On top of a guided vehicle's chassis, this plate is the standard face to which different upper units are bolted, the heaviest about 68 kg with its load. From its centre, x rearward and y to the right, the chassis rails below run along y = ±158 to ±207 and have M8 nuts at x = ±60 and ±150, y = ±180; the upper unit's feet stand right above the rails, use the nuts at ±150 through 10 mm holes, have one dowel slot each, 6.3 mm wide and 9 mm long in y, at (−105, −180) and (105, 180), and must return to the same place each time. A cable with its plug needs a 60 mm grommet hole at x = 85, y = −110, fuses and a computer below must be reached within x = ±115 and y = ±140, a 2 mm rim of 712 × 444 mm is welded round the edge, and 100 are needed a year.

The feet stand over the rails, so the weight passes through the plate as pressure and hardly bends it. S235 of 3 mm is enough, laser-cut to fit inside the rim at 708 × 440 mm.

Eight 9 mm holes match the M8 nuts. The four at x = ±60 hold the deck by itself, so it stays on when an upper unit is removed. Screws in clearance holes do not locate, so two 6 mm dowels do. Their holes are reamed at (−105, −180) and (105, 180), far apart on a diagonal, which keeps the angular error small. But both feet's slots are long in y, so the dowels fix the unit only lengthwise and in angle; sideways it can still shift by 1 mm either way in its 10 mm screw holes. So the feet's designer is asked for a round 6.3 mm hole in the left foot, at (−105, −180), in place of its slot. On a 6 mm dowel it leaves 0.15 mm either way, and the right foot's slot still takes up the scatter of the distance between the feet. The plate's two reamed holes suit this as they are; until the left foot has its round hole, the 1 mm remains.

The access opening is 230 × 280 mm. One corner is left out of it, so that the 60 mm cable hole keeps metal all round. Four 5.4 mm holes beside the opening take clinch nuts for its cover.

The model, in CadQuery:

```python
"""Deck plate."""

from math import cos, radians, sin
import cadquery as cq

SHEET = 2
STOUT = 3
CLEAR = {3: 3.4, 4: 4.5, 5: 5.5, 6: 6.6, 8: 9}
CLINCH = {3: (4.2, 6.3, 1.5), 4: (5.4, 7.9, 2), 6: (8.7, 11, 4)}  # self-clinching nuts: hole, body and height
CLINCH_HOLE = {m: sizes[0] for m, sizes in CLINCH.items()}
BOTH = (-1, 1)
BOW_ANGLE, BOW_FLAT = 12, 12  # half the sweep of a bowed end; the flat between bow and corner
DECK = (356, 222, 70)
MODULE_X, MODULE_Y = 150, 180  # four M8 on 300 x 360
DECK_SCREW_X, DOWEL_X = 60, 105
LOOM_HOLE, LOOM_X, LOOM_Y = 60, 85, -110  # the module plug, 43 across its corners, passes the grommets' bore of 52
HATCH = (115, 140)
HATCH_CORNER = (30, -57)
HATCH_SCREWS = [(x, y * (HATCH[1] + 8)) for x, y in ((-100, -1), (15, -1), (-100, 1), (100, 1))]
DOWEL_D = 6


def bow_radius(size):
    half_l, half_w, corner = size
    a = radians(BOW_ANGLE)
    return (half_w - BOW_FLAT * cos(a) - corner * (1 - sin(a))) / sin(a)


def corner_centre(size):
    half_l, half_w, corner = size
    a, bow = radians(BOW_ANGLE), bow_radius(size)
    return half_l - bow * (1 - cos(a)) - BOW_FLAT * sin(a) - corner * cos(a), half_w - corner


def plan(size, inset=0):
    """A plan with straight sides, round corners and bowed ends."""
    (half_l, half_w, corner), r = size, bow_radius(size)
    x, y = corner_centre(size)
    a, mid = radians(BOW_ANGLE), radians((BOW_ANGLE + 90) / 2)
    bow_x, bow_y = half_l - r + (r - inset) * cos(a), (r - inset) * sin(a)
    flat_x, flat_y = x + (corner - inset) * cos(a), y + (corner - inset) * sin(a)
    turn_x, turn_y = x + (corner - inset) * cos(mid), y + (corner - inset) * sin(mid)
    side = half_w - inset

    outline = cq.Workplane("XY").moveTo(-x, -side)
    for s in (1, -1):
        outline = (
            outline.lineTo(s * x, -s * side)
            .threePointArc((s * turn_x, -s * turn_y), (s * flat_x, -s * flat_y))
            .lineTo(s * bow_x, -s * bow_y)
            .threePointArc((s * (half_l - inset), 0), (s * bow_x, s * bow_y))
            .lineTo(s * flat_x, s * flat_y)
            .threePointArc((s * turn_x, s * turn_y), (s * x, s * side))
        )
    return outline.close()


def grid(x, y):
    return [(i * x, j * y) for i in BOTH for j in BOTH]


def hatch_outline(lap):
    """It leaves out the corner where the loom comes up."""
    x, y = HATCH[0] + lap, HATCH[1] + lap
    corner_x, corner_y = HATCH_CORNER[0] + lap, HATCH_CORNER[1] - lap
    return (
        cq.Workplane("XY")
        .polyline([(-x, -y), (corner_x, -y), (corner_x, corner_y), (x, corner_y), (x, y), (-x, y)])
        .close()
    )


hatch = hatch_outline(0).extrude(STOUT).edges("|Z").fillet(8)

deck = (
    plan(DECK, SHEET)
    .extrude(STOUT)
    .cut(hatch)
    .faces(">Z")
    .workplane(origin=(0, 0, 0))
    .pushPoints(HATCH_SCREWS)
    .hole(CLINCH_HOLE[4])
    .pushPoints(grid(MODULE_X, MODULE_Y) + grid(DECK_SCREW_X, MODULE_Y))
    .hole(CLEAR[8])
    .pushPoints([(s * DOWEL_X, s * MODULE_Y) for s in BOTH])
    .hole(DOWEL_D)
    .pushPoints([(LOOM_X, LOOM_Y)])
    .hole(LOOM_HOLE)
)

result = deck
```
